- Closes either end of a cross beam that carries an X-ray receptor and turns with a gantry.
- Datum: the rear face of the beam's steel back plate, at mid-height; depth counts forward.
- Back plate: 12 mm thick and 373 mm high. Its end face has M5 threads 6 mm forward of the datum, 130 mm above and below the middle.
- Sheet cover: 1.5 mm thick, 376 mm high and 123 mm deep outside, with 19 mm inside bend radius. It wraps over this piece and is held to it by M4 screws, 30 and 85 mm forward, at top and bottom.
- Weight counts, since the gantry must turn it.
- Loads: a knock or a leaning hand. The edges can be touched.
- 80 a year, one shape for both ends.

The cover's screws go into this piece's edges, and that sets the thickness. In 10 mm plate an M4 thread leaves 3 mm of metal at each side. In aluminium 6061-T6 the plate weighs about 1.2 kg; steel would weigh 3.5 kg on a part that has to be turned.

It's laser-cut to 373 x 121.5 mm, which is the cover's inside. The two front corners have a 20 mm radius, just more than the cover's bend, so the sheet seats on the flats and not in its corners.

Two 5.5 mm holes take the screws into the back plate. The edge threads are 12 mm deep and drilled in a jig. The piece is symmetrical about mid-height, so it fits either end. Its edges are broken by hand before powder coating.

CAD program (CadQuery, mm):

```python
"""Beam end."""

import cadquery as cq

SIDES = (1, -1)

CLEAR = {3: 3.4, 4: 4.5, 5: 5.5, 6: 6.6, 8: 9, 10: 11, 12: 13.5, 16: 17.5, 20: 22}  # ISO 273 medium
SKIN = 1.5  # sheet of the covers
EDGE_BREAK = 0.3  # cut edges of sheets too large to tumble are dressed by hand before they are coated
BEAM_HEIGHT = 376
BEAM_DEPTH = 123
BEAM_T = 12
BEAM_R = 20
BEAM_END_T = 10
BEAM_END_SCREWS_Z = (-130, 130)
BEAM_COVER_SCREWS_Y = (-30, -85)

z = BEAM_HEIGHT / 2 - SKIN

end = (
    cq.Workplane("XY")
    .box(BEAM_END_T, BEAM_DEPTH - SKIN, 2 * z)
    .translate((0, (SKIN - BEAM_DEPTH) / 2, 0))
    .edges("|X and <Y")
    .fillet(BEAM_R)
    .faces("<X or >X")
    .edges()
    .chamfer(EDGE_BREAK)
)

end = end.cut(
    cq.Workplane("YZ")
    .pushPoints([(-BEAM_T / 2, v) for v in BEAM_END_SCREWS_Z])
    .circle(CLEAR[5] / 2)
    .extrude(BEAM_END_T, both=True)
)

for side in SIDES:
    end = end.cut(
        cq.Workplane("XY", origin=(0, 0, side * z))
        .pushPoints([(0, y) for y in BEAM_COVER_SCREWS_Y])
        .circle(4 / 2)
        .extrude(-side * 12)
    )

result = end
```
